The beam inside a robot's forearm links elbow and wrist drive. Origin: the elbow axis, in the arm's middle plane; x runs along the forearm, z up.

At the elbow it meets a collar whose face is 50 mm from the axis, along a line that rises at 19°. Two M4 screws come through it, 18 mm apart in the middle plane, and reach 6 mm in. At the other end is a round plate at x = 150, square to x and centred on z = 22, with two M4 screws 24 mm apart that reach 7 mm in.

Four M4 cap screws, put in beside the beam, hold the collar to the elbow; their Ø7 heads, at y = ±14, keep you within 10.5 mm of the middle plane. So do cable sleeves at both ends, on the -y side only. Two plastic cover halves, centred on about z = 21 and at least 34 mm high inside, are screwed together through the beam at x = 85 and 123, z = 18. Their bosses, Ø9.2 and Ø5.8, come to 1.5 mm from the middle.

Bending reaches 37 N m and twist 17 N m. 300 a year.

The two end faces lean 19° to each other, so the beam is a bent bar, milled from 6061-T6 plate with its outline, pockets and cross holes cut from the sides. It is 19.05 mm wide and, between its ends, 31 mm high, which fits between the collar's screw heads, beside the sleeves and inside the covers.

Three-cornered pockets from both sides leave a 3 mm web, 3 mm ribs above and below, and full-width diagonals between them. The diagonals matter for twist: with plain long pockets the beam would be an open I-section, which twists easily. The two outer pockets also take the covers' bosses, and their screws pass through 3.4 mm holes in the web.

In bending, the ribs see 37,000 / (3 × 19.05 × 28) = 23 MPa, a small part of the alloy's strength. The ends stay solid for the M4 threads. A drill from the side can't enter these faces, so the threads are cut in a jig.

The part in FreeCAD (millimetres):

```python
"""Forearm spine."""

import math
import FreeCAD as App
import Part
from FreeCAD import Vector

FOREARM_OFFSET = 22
PEDESTAL_LEAN = 19
ROLL_FACE = 214
PITCH = {2: 0.4, 2.5: 0.45, 3: 0.5, 4: 0.7, 5: 0.8}
TAP_DRILL = {2: 1.6, 2.5: 2.05, 3: 2.5, 4: 3.3, 5: 4.2}
CLEARANCE = {2: 2.4, 2.5: 2.9, 3: 3.4, 4: 4.5, 5: 5.5}
PAD_X = 40
FORE_SPINE = (19.05, 31)
SPINE_WEB, SPINE_RIB, POCKET_R = 3, 3, 3.5
FORE_TRUSS = (85, 19, 3)
PEDESTAL_T = 10
PEDESTAL_SCREWS = 18
BARREL_END = 61
PLUG_FLOOR = 3
PLUG_SCREWS = 24
PLUG_END = BARREL_END + PLUG_FLOOR


def polar(r, angle):
    return r * math.cos(math.radians(angle)), r * math.sin(math.radians(angle))


def section(*points):
    """The half section (r, z) of a round piece."""
    corners = [Vector(r, 0, z) for r, z in points]
    return Part.Face(Part.makePolygon(corners + corners[:1]))


def tapped(d, screw_in):
    """A blind thread for a screw that goes so far in, with the tap drill's run-on and point."""
    thread, core = round(screw_in + 2 * PITCH[d], 1), TAP_DRILL[d] / 2
    floor = round(thread + 2 * PITCH[d], 1)
    tip = floor + core * math.tan(math.radians(20))
    wall = section((0, 0), (d / 2, 0), (d / 2, -thread), (core, -thread), (core, -floor), (0, -tip))
    return wall.revolve(Vector(0, 0, 0), Vector(0, 0, 1), 360)


def rounded(y, *points):
    """A polygon, seen from the side, whose corners (x, z, r) are rounded."""
    corners = []
    for i, (x, z, *r) in enumerate(points):
        corner = Vector(x, y, z)
        if not r:
            corners.append((corner,))
            continue
        before, after = points[i - 1], points[(i + 1) % len(points)]
        back = (Vector(before[0], y, before[1]) - corner).normalize()
        ahead = (Vector(after[0], y, after[1]) - corner).normalize()
        half_angle = back.getAngle(ahead) / 2
        reach = r[0] / math.tan(half_angle)
        inward = (back + ahead).normalize()
        corners.append((corner + back * reach,
                        corner + inward * (r[0] / math.sin(half_angle) - r[0]),
                        corner + ahead * reach))
    edges = []
    for corner, following in zip(corners, corners[1:] + corners[:1]):
        if len(corner) == 3:
            edges.append(Part.Arc(*corner).toShape())
        edges.append(Part.LineSegment(corner[-1], following[0]).toShape())
    return Part.Face(Part.Wire(edges))


def station(x, z, tilt=0):
    """A plane across a link."""
    way = polar(1, tilt)
    across, normal = Vector(0, 1, 0), Vector(way[0], 0, way[1])
    return App.Placement(Vector(x, 0, z), App.Rotation(across, normal.cross(across), normal, "ZXY"))


def truss(first, pitch, count, middle):
    """Where a spine's pockets lie: x, z, and which way each points."""
    return [(first + k * pitch, middle, (-1) ** k) for k in range(count)]


def cover_screws(pockets):
    return [(x, z - 3 * way) for x, z, way in pockets[::2]]


FORE_POCKETS = truss(*FORE_TRUSS, FOREARM_OFFSET - 1)
FORE_ENDS = [station(*polar(PAD_X + PEDESTAL_T, PEDESTAL_LEAN), PEDESTAL_LEAN + 180), station(ROLL_FACE - PLUG_END, FOREARM_OFFSET)]


def spine(side_view, size, pockets, pitch):
    """A beam with three-cornered pockets in both sides"""
    (wide, high), depth = size, (size[0] - SPINE_WEB) / 2
    rise = high / 2 - SPINE_RIB
    beam = rounded(-wide / 2, *side_view).extrude(Vector(0, wide, 0))
    for x, z, way in pockets:
        for face in (-wide / 2, wide / 2 - depth):
            pocket = rounded(face, (x - pitch + 3.5, z - way * rise, POCKET_R), (x + pitch - 3.5, z - way * rise, POCKET_R), (x, z + way * (rise + 1), POCKET_R))
            beam = beam.cut(pocket.extrude(Vector(0, depth, 0)))
    for x, z in cover_screws(pockets):
        beam = beam.cut(Part.makeCylinder(CLEARANCE[3] / 2, wide, Vector(x, -wide / 2, z), Vector(0, 1, 0)))
    return beam


def end_corners(end, high):
    """The lower and upper corner of a spine's end, seen from the side."""
    return sorted(((p.x, p.z) for p in (end.multVec(Vector(0, k * high / 2, 0)) for k in (-1, 1))), key=lambda p: p[1])


half, middle = FORE_SPINE[1] / 2, FORE_POCKETS[0][1]
(low0, high0), (low1, high1) = end_corners(FORE_ENDS[0], 2 * half - 1), end_corners(FORE_ENDS[1], 2 * half + 2)
side_view = [low0, (63, middle - half, 20), low1, high1, (125, middle + half, 20), (58, middle + half, 40), high0]
beam = spine(side_view, FORE_SPINE, FORE_POCKETS, FORE_TRUSS[1])
for end, apart, screw_in in zip(FORE_ENDS, (PEDESTAL_SCREWS, PLUG_SCREWS), (6, 7)):
    for y in (-apart / 2, apart / 2):
        hole = tapped(4, screw_in)
        hole.Placement = end * App.Placement(Vector(0, y, 0), App.Rotation())
        beam = beam.cut(hole)

result = beam
Part.show(result)
```
